- An electrical contact that passes through the plastic wall of a sealed underwater housing. The same piece serves in two places.
- Datum: the outer seat on the wall, on the hole's axis. The hole is 3.1 mm in diameter.
- As a water sensor: the wall is 6 mm thick, and the outer end stands in a round recess of 8 mm.
- As a charging contact: the wall is 5.2 mm thick. Two posts stand 9 mm apart, and a sprung contact of the charger's plug presses on each outer end. It carries about 1 A at 12 V.
- Inside, a crimped sleeve joins a lead to the post and needs at least 3 mm of it.
- Always wet outside, with chlorine or bromine up to 40 °C. No water may pass along it.
- 120,000 a year.

One shape has to suit both walls, so the thicker one sets the length. A 10 mm shank leaves 4 mm inside the 6 mm wall and 4.8 mm inside the other, enough for the sleeve.

The shank is 3 mm thick, so the potting compound fills 0.05 mm all round. The head is 6 mm across and 1.5 mm high. It covers the hole, gives the sprung contact a broad target and still leaves 3 mm between two neighbours. In the sensor's recess it has about 1 mm of room all round.

At 120,000 a year I head it from wire instead of turning it, which wastes no bar. Stainless 316 stands the treated water better than plated brass, whose coating the plug would rub through. Tumbling takes off the burrs, and passivating cleans the surface.

CAD program (CadQuery, mm):

```python
"""Contact post. A water sensor post or a charge contact; it is potted in the hull."""

import cadquery as cq

POST_D, POST_L, POST_HEAD = 3, 10, (6, 1.5)

head = cq.Workplane("XY").circle(POST_HEAD[0] / 2).extrude(POST_HEAD[1]).faces(">Z").edges().fillet(0.6)
post = cq.Workplane("XY").circle(POST_D / 2).extrude(-POST_L).faces("<Z").edges().fillet(0.3).union(head)

result = post
```
